- The base of a travelling saw head: it hangs under four bearing blocks on two rails and carries the saw.
- Datum: x = 0 in the blade's plane, y = 0 at the head's middle, in mm.
- Blocks: M6 screws at x = -39 and 104, y = ±46 and ±80. The rails may be 1 mm off in spacing.
- Saw bracket: M6 bolts at x = 34 and 54, y = -62 and 42. The blade must be set parallel to the travel.
- Belt clamp: M4 screws from above at x = -26 and 0, y = ±15; 400 N along y.
- Buffer bracket: M4 screws from below at x = 140, y = -6 and 22.
- Water valve: M8 stud at (-10, -93). A 10 mm tube passes down at (45, -93).
- Cable bushings, 14 mm: (91, -15) and (106.5, 1). M4 earth stud: (111, 18).
- Saw: about 5 kg; it cuts about 160 mm below the plate. Spray.
- 2,000 a year.

All the neighbours bolt to one level, so a flat plate does the job: 4 mm S235, laser-cut to 232 x 196 mm, with no bends.

Stiffness is ample. Taking 50 N at the middle of the 143 mm between the block screws, the plate sags about 0.014 mm. The feed bends it more: 400 N at the cut, 160 mm down, loads the two rows of bracket bolts, 104 mm apart, with about 615 N, one up and one down. With half the plate's width behind each row, each moves about 0.3 mm, at some 85 MPa against a yield of 235. That tips the blade only in its own plane, so the cut stays straight. The 4 mm is used by the M4 threads for belt clamp and buffer bracket, which get nearly six turns and need no nuts.

Fits are settled by which holes are round. The front blocks have 6.6 mm holes and set the line. The rear blocks have slots with 1 mm of play each way, so they follow their own rail. The saw bracket's slots give 2 mm each way, enough to turn the blade into line with the travel.

The valve sits near the edge, so a tab reaches 6 mm beyond it. Beside it, a notch 14 mm wide lets the water tube down. Threads are tapped in a jig; the plate is then tumbled and powder-coated, with the M4 threads plugged. A 10 mm disc round the earth stud's hole is masked on both faces, so that the earth lugs bear on bare steel; it is greased at assembly against the spray.

The part in CadQuery (millimetres):

```python
"""Carriage plate."""

import cadquery as cq

BOTH = (-1, 1)
CLEAR = {3: 3.4, 4: 4.5, 5: 5.5, 6: 6.6, 8: 9, 10: 11, 12: 13}
RAIL_X = (-75, 140)
BELT_X = -13
HEAD_L = 196
BLOCK_L = 70
BLOCK_SCREW = (36, 17)
BLOCK_Y = (HEAD_L - BLOCK_L) / 2
CARRIAGE_T = 4
BLOCK_HOLES = [(x, end * BLOCK_Y + side * BLOCK_SCREW[1]) for x in (RAIL_X[0] + BLOCK_SCREW[0], RAIL_X[1] - BLOCK_SCREW[0]) for end in BOTH for side in BOTH]
CLAMP_HOLES = [(13 * a, 15 * b) for a in BOTH for b in BOTH]
HANGER_HOLES = [(x, y) for x in (34, 54) for y in (-62, 42)]
BUMPER_MID = 8
BUMPER_HOLES = [(140, BUMPER_MID + 14 * side) for side in BOTH]
VALVE_AT = (-10, -93)
TUBE_X = 45
GLANDS = ((91, -15), (106.5, 1))
EARTH_AT = (111, 18)


def oblong(x0, x1, y0, y1, radius):
    return (
        cq.Workplane("XY", origin=((x0 + x1) / 2, (y0 + y1) / 2, 0))
        .rect(x1 - x0, y1 - y0)
        .extrude(CARRIAGE_T)
        .edges("|Z")
        .fillet(radius)
    )


(vx, vy), end = VALVE_AT, HEAD_L / 2
plate = (
    oblong(RAIL_X[0] - 5, RAIL_X[1] + 12, -end, end, 5)
    .union(oblong(vx - 12, vx + 12, vy - 11, 0, 8))
    .cut(oblong(TUBE_X - 7, TUBE_X + 7, -end - 10, vy + 8, 6))
)

result = (
    plate.faces(">Z")
    .workplane(origin=(0, 0, 0))
    # The front rail leads; slots let the rear blocks find their own rail before their screws are tightened
    .pushPoints(BLOCK_HOLES[:4])
    .hole(CLEAR[6])
    .pushPoints(BLOCK_HOLES[4:])
    .slot2D(2 + CLEAR[6], CLEAR[6])
    .cutThruAll()
    .pushPoints(HANGER_HOLES)
    .slot2D(4 + CLEAR[6], CLEAR[6])  # set the blade in line with the travel
    .cutThruAll()
    .pushPoints([(BELT_X + x, y) for x, y in CLAMP_HOLES])
    .hole(4)
    .pushPoints(BUMPER_HOLES)
    .hole(4)
    .pushPoints([EARTH_AT])
    .hole(CLEAR[4])
    .pushPoints([VALVE_AT])
    .hole(CLEAR[8])
    .pushPoints(GLANDS)
    .hole(14)
)
```
